A coil spring presses a robot's suspension lever down, and each end of the spring needs a seat that keeps it centred.
- Spring: 20 mm outside, 2 mm wire, closed ends.
- Force: 56 N at rest, 15 to 97 N over the travel, with a few degrees of tilt.
- Each seat sits in an 8 mm hole. One hole is in the aluminium lever, the other in an aluminium bracket 4 mm thick, beyond which nothing may protrude.
- The faces round the two holes are 54 mm apart at rest, and the spring needs 50 mm of that.
- The seats must stay in place while the spring is fitted, and should not rattle or wear the aluminium.
- Four per robot, 600 a year.

Acetal slides quietly against steel and spares the aluminium. The seat is round, so it is turned from bar: pilot and flange first, then the stem after parting off.

The stem is 8.1 mm for an 8 mm hole, a light press that holds the seat during assembly. At 3.5 mm long it ends inside the 4 mm bracket. Two flanges of 2 mm leave the spring its 50 mm.

The flange is 22 mm across, so the whole end coil rests on it. At 97 N the pressure is below 1 MPa. The pilot is 15 mm in a spring 16 mm inside, which leaves half a millimetre all round for tilt. It is 6 mm tall with a 1.5 mm chamfer to lead the coil on.

The part in CadQuery (millimetres):

```python
"""Spring seat."""

import cadquery as cq

SPRING_D = 20
SEAT_T, SEAT_PILOT, SEAT_STEM = 2, (15, 6), (8, 3.5)  # flange; diameter and length

SEAT_FLANGE, STEM_PRESS = SPRING_D + 2, 0.1

pilot, stem, top = SEAT_PILOT[0] / 2, (SEAT_STEM[0] + STEM_PRESS) / 2, SEAT_T + SEAT_PILOT[1]

result = (
    cq.Workplane("XY")
    .circle(SEAT_FLANGE / 2)
    .extrude(SEAT_T)
    .faces(">Z")
    .workplane()
    .circle(pilot)
    .extrude(top - SEAT_T)
    .faces(">Z")
    .edges()
    .chamfer(1.5)
    .faces("<Z")
    .workplane()
    .circle(stem)
    .extrude(SEAT_STEM[1])
    .faces("<Z")
    .edges()
    .chamfer(0.5)
)
```
